Inside a robot joint, a hollow shaft links the motor's magnet ring to the oval cam of a strain wave gear. It turns at up to 4,040 rpm with 0.32 N m, and the cam thrusts about 50 N either way. An 11 mm tube, turning slowly, passes through it.

Measure backwards from the cam's rear end. The cam has a 15 mm bore with a flat 7.05 mm from the axis, over the 6 mm ahead of that point, and an 18 mm counterbore before it. From 8.5 mm ahead of that point, a wave washer 1 mm high and a sealed 12 x 18 x 4 bearing fill the counterbore, so the shaft must end behind them. A lip seal for an 18 mm shaft sits at 3.8 to 6.8 mm, the magnet ring, bored 17, at 10.5 to 22.5, and a 15 x 21 x 4 bearing, which locates the shaft, at 26 to 30. A brake hub with the same flatted bore follows for 4.2 mm. Cam and hub must come off for service, so their bores are finished to 15.016 and 15.036 mm. Yearly need: 1,500.

Everything threads on from one end or the other, so the diameters fall away from the middle: 18 at the seal, 17 under the magnets, 15 at bearing, hub and cam. Each step is also a shoulder for its neighbour. An M14 x 0.5 thread at each end takes a ring nut that clamps cam or hub, and milled flats carry the torque, so both come off again.

The bore is 11.7, which leaves 0.35 mm round the tube. The wall is then 1.65 at the 15 mm seats, 1.2 under the flats and 0.8 in the thread reliefs. Those reliefs carry only the nuts' clamping, not the motor's torque.

I turn it from heat-treated 42CrMo4. The seal land is induction hardened, because a lip at 4,040 rpm wears soft steel, and has a tapered lead-in toward the cam. Land and both seats are ground in one holding to keep them concentric.

The part in FreeCAD (millimetres):

```python
"""Rotor shaft. The hollow motor shaft. A nut clamps the cam on its nose, and another the bearing and brake hub on its tail.

z = 0 is the nose's front end, and z points to the rear; the cam's rear end, from which the brief measures, lies at z = 8.3.
A size that ends in _AT is a station behind the joint's front mounting face; the cam's rear end is at station 17.
"""

import FreeCAD as App
import Part
from FreeCAD import Vector

EDGE = 0.3  # chamfer of outside edges and lead-ins
BREAK = 0.2  # chamfer of small edges
PILOT_PLAY = 0.03  # comes off spigots and bonded shafts
SEAT_GRIP = 0.006
RELIEF_W = 1.1
RELIEF_DEPTH = 0.35
CAM_AT = 3.5
CAM_L = 13.5
SHAFT_SEAL = (18, 24, 3)
FRONT_BEARING, REAR_BEARING = (12, 18, 4), (15, 21, 4)  # 6701 and 6702; the front one's seals keep the grease out of the shaft's bore
REAR_BEARING_AT = 43
WASHER_H = 1
STATOR_AT = 28.5
STACK_L = 10
ROTOR_BORE = 17
ROTOR_L = 12
ROTOR_AT = STATOR_AT + (STACK_L - ROTOR_L) / 2
HUB_AT = REAR_BEARING_AT + REAR_BEARING[2]
HUB_SEAT_L = 4.2
SHAFT_NUT = (14, 17.6, 2.5)
CAM_NUT_AT = CAM_AT + FRONT_BEARING[2] + WASHER_H
SHAFT_AT, SHAFT_END_AT = CAM_NUT_AT + BREAK, HUB_AT + HUB_SEAT_L + SHAFT_NUT[2] - BREAK
SHAFT_BORE, SHAFT_THREAD_L, SHAFT_LEAD_IN = 11.7, 2.2, 0.9
SHAFT_FLAT = 7.05  # from the axis, at both ends: drives cam and brake hub
SHAFT_FLAT_AT = HUB_AT - BREAK
SHAFT_L, SHAFT_SEAT_D = SHAFT_END_AT - SHAFT_AT, REAR_BEARING[0] + SEAT_GRIP
SHAFT_CAM_Z, SHAFT_ROTOR_Z, SHAFT_BEARING_Z = CAM_AT + CAM_L - SHAFT_AT, ROTOR_AT - SHAFT_AT, REAR_BEARING_AT - SHAFT_AT
SHAFT_NOSE_Z, SHAFT_TAIL_Z = SHAFT_THREAD_L + RELIEF_W, SHAFT_L - SHAFT_THREAD_L - RELIEF_W
SHAFT_RELIEF_D, SHAFT_RELIEFS = SHAFT_NUT[0] - 2 * RELIEF_DEPTH, (SHAFT_THREAD_L, SHAFT_TAIL_Z)
SHAFT_OUTSIDE = [(SHAFT_NUT[0], 0, EDGE), (SHAFT_NUT[0], SHAFT_NOSE_Z), (SHAFT_SEAT_D, SHAFT_NOSE_Z, EDGE), (SHAFT_SEAT_D, SHAFT_CAM_Z),
                 (SHAFT_SEAL[0] - 2 * EDGE, SHAFT_CAM_Z), (SHAFT_SEAL[0], SHAFT_CAM_Z + SHAFT_LEAD_IN),
                 (SHAFT_SEAL[0], SHAFT_ROTOR_Z, BREAK), (ROTOR_BORE - PILOT_PLAY, SHAFT_ROTOR_Z), (ROTOR_BORE - PILOT_PLAY, SHAFT_BEARING_Z, EDGE),
                 (SHAFT_SEAT_D, SHAFT_BEARING_Z), (SHAFT_SEAT_D, SHAFT_TAIL_Z, EDGE), (SHAFT_NUT[0], SHAFT_TAIL_Z), (SHAFT_NUT[0], SHAFT_L, EDGE)]
SHAFT_INSIDE = [(SHAFT_BORE, 0, BREAK), (SHAFT_BORE, SHAFT_L, BREAK)]


def chamfered(outside, inside):
    """Both sides of a half section as (diameter, z), with each chamfer's two ends in place of its corner."""
    loop, corners = outside + inside[::-1], []
    for k, (d, z, *size) in enumerate(loop):
        ways = [Vector((other[0] - d) / 2, other[1] - z, 0).normalize() for other in (loop[k - 1], loop[(k + 1) % len(loop)])]
        corners += [(d + 2 * size[0] * way.x, z + size[0] * way.y) for way in ways] if size else [(d, z)]
    return corners


def half_section(outside, inside):
    points = [Vector(d / 2, 0, z) for d, z in chamfered(outside, inside)]
    return Part.Face(Part.makePolygon(points + points[:1]))


def band(bore, outside, start, width):
    """The half section of a plain ring or groove."""
    return half_section([(outside, start), (outside, start + width)], [(bore, start), (bore, start + width)])


shaft = half_section(SHAFT_OUTSIDE, SHAFT_INSIDE).revolve(Vector(0, 0, 0), Vector(0, 0, 1), 360)
for z in SHAFT_RELIEFS:
    shaft = shaft.cut(band(SHAFT_RELIEF_D, ROTOR_BORE, z, RELIEF_W).revolve(Vector(0, 0, 0), Vector(0, 0, 1), 360))
for z, length in ((0, SHAFT_CAM_Z), (SHAFT_FLAT_AT - SHAFT_AT, SHAFT_L)):
    shaft = shaft.cut(Part.makeBox(SHAFT_FLAT, ROTOR_BORE, length, Vector(SHAFT_FLAT, -ROTOR_BORE / 2, z)))

result = shaft.removeSplitter()
Part.show(result)
```
